- Mounts a small forward camera in a robot's nose and shields it from knocks.
- The cover it fits has a window 46 mm wide and 42 high with R7 corners, in a 3 mm wall that leans 2 degrees and curves at about R568. Datum: the window's middle, outer face.
- Camera: M16 barrel with a nut behind; its head is 24 mm square and 4 high, with the lens in the middle.
- View needed: 50 degrees to every side of straight ahead.
- The camera must stay at least 8 mm behind the cover's face.
- Fitted from inside, without visible screws.
- Indoor use, 1,000 a year.

Two demands pull against each other: depth protects the lens, but narrows its view. I put the seat 15 mm behind the face, so the camera's head ends 11 behind it.

With 0.2 of gap and 2 mm walls, the opening is 41.4 by 37.4 inside. From a lens about 12 mm deep, the nearest edge lies 18.7 away, or 57 degrees off the axis, so the 50 asked for are free. The rounded lip adds a little.

The floor is 3 mm thick, with a 16.3 mm hole for the barrel. Round the camera's head at least 6 mm stays free, enough to wipe it.

ABS, injection-moulded, with the dish tapering 1.5 degrees toward its floor. A flange 5 mm wider than the window all round follows the cover's curve and is bonded to its inside.

CAD program (build123d, mm):

```python
"""Camera bezel. z points out of the cover, y up. The origin lies on the axis of the cover's curve; the window's middle, outer face, is at z = 567.9."""

import math
from build123d import *

BODY_Y = 311
BOW_R = 570
SHELL_Z, SHELL_T, LEAN = 46, 3, 2
RELIEF_R = 55
LIP_R = 1.2
BEZEL_Z = 106
BEZEL_W = 46
BEZEL_H = 42
BEZEL_DEEP = 15
BEZEL_BORE = 16
SETTING = 0.2  # gap round what is set into the shell
TRIM_T, PANEL_T = 2, 3  # the bezel's walls and flange, and the floor that the camera sits in
CAST_DRAFT = 2
UP = (0, 0, 1)


def tan(degrees):
    return math.tan(math.radians(degrees))


def facing(point, out=UP):
    """A place whose z axis points along out."""
    return Location(Plane(point, x_dir=(0, 1, 0) if abs(out[0]) > 0.9 else (1, 0, 0), z_dir=out))


def turned(profile):
    """A solid of revolution about z from (radius, z) points."""
    with BuildPart() as p:
        with BuildSketch(Plane.XZ):
            with BuildLine():
                Polyline(*profile, close=True)
            make_face()
        revolve(axis=Axis.Z)
    return p.part


def sink(points, out, steps):
    """Cuts a stepped hole at each point of the part being built. steps: (diameter, depth) from the face inward."""
    tool = turned([(0, 0), *((d / 2, -depth) for d, depth in steps), (0, -steps[-1][1])])
    with Locations(*[facing(point, out) for point in points]):
        add(tool, mode=Mode.SUBTRACT)


def drilled(points, d, depth, out=UP):
    sink(points, out, [(d, 0), (d, depth)])


def drafted(sketch, z0, z1, draft=CAST_DRAFT):
    """A sketch at z0, drawn to z1 and narrowing on the way."""
    face = sketch.face()
    with BuildPart() as p:
        extrude(face if face.normal_at().Z > 0 else -face, amount=abs(z1 - z0), taper=draft)
        if z1 < z0:
            mirror(about=Plane.XY, mode=Mode.REPLACE)
    return Pos(0, 0, z0) * p.part


def rounded(w, h, r, centre=(0, 0), turn=0):
    with BuildSketch() as s:
        with Locations(centre):
            if 2 * r < min(w, h):
                RectangleRounded(w, h, r, rotation=turn)
            else:
                Circle(r)
    return s.sketch


def disc(r, centre=(0, 0)):
    return rounded(2 * r, 2 * r, r, centre)


def leaning(z):
    """How far the wall has leant in at that height."""
    return (z - SHELL_Z) * tan(LEAN)


BEZEL = (BOW_R, BEZEL_Z, BEZEL_W, BEZEL_H, 7)


def window_outline(size, grow, stretch=0):
    """stretch: how much wider it is on one side."""
    _, _, w, h, r, *scallops = size
    with BuildSketch() as s:
        for deep in scallops:
            add(disc(RELIEF_R + grow, (stretch / 2, RELIEF_R - h / 2 - deep)))
            split(bisect_by=Plane.XZ)
        add(rounded(w + abs(stretch) + 2 * grow, h + 2 * grow, r + grow, (stretch / 2, 0)))
        if scallops:
            fillet(s.vertices().sort_by_distance((stretch / 2, -h / 2, 0))[:2], RELIEF_R / 2 - grow)
    return s.sketch


def window(size, grow, z0, z1, draft=0):
    return drafted(window_outline(size, grow), z0, z1, draft)


def behind(size, inset):
    """What lies more than inset behind the skin at a window, in that window's frame."""
    radius, z = size[:2]
    r = lambda y: radius - inset - leaning(z + y)
    with BuildPart() as p:
        if radius == BODY_Y:
            with BuildSketch(Plane.YZ):
                Polygon((-100, 0), (100, 0), (100, r(100)), (-100, r(-100)), align=None)
            extrude(amount=100, both=True)
        else:
            add(Rot(-90, 0, 0) * turned([(0, -100), (r(-100), -100), (r(100), 100), (0, 100)]))
    return p.part


def skin_at(size):
    return size[0] - leaning(size[1])


def flange(size, w, h, r):
    """The rim by which a part is bonded to the inside of the wall."""
    return (drafted(rounded(w, h, r), size[0] - 45, size[0], 0) & behind(size, SHELL_T)) - behind(size, SHELL_T + TRIM_T)


size = BEZEL
deep = BEZEL_DEEP
holes = [(0, BEZEL_BORE)]

face, (w, h, r) = skin_at(size), size[2:5]
with BuildPart() as p:
    add(window(size, -SETTING, face - 9, face + 3) & behind(size, 0))
    add(behind(size, SHELL_T + 1), mode=Mode.SUBTRACT)
    add(window(size, -SETTING, face + 3, face - deep - PANEL_T, 1.5) & behind(size, SHELL_T + 0.5))
    add(flange(size, w + 10, h + 10, r + 5))
    add(window(size, -SETTING - TRIM_T, face + 3, face - deep, 1.5), mode=Mode.SUBTRACT)
    rim = max((f for f in p.faces() if f.inner_wires()), key=lambda f: f.bounding_box().max.Z)
    fillet(rim.inner_wires()[0].edges(), LIP_R)
    for x, d in holes:
        drilled([(x, 0, face - deep)], d + 0.3, PANEL_T + 1)

result = p.part
```
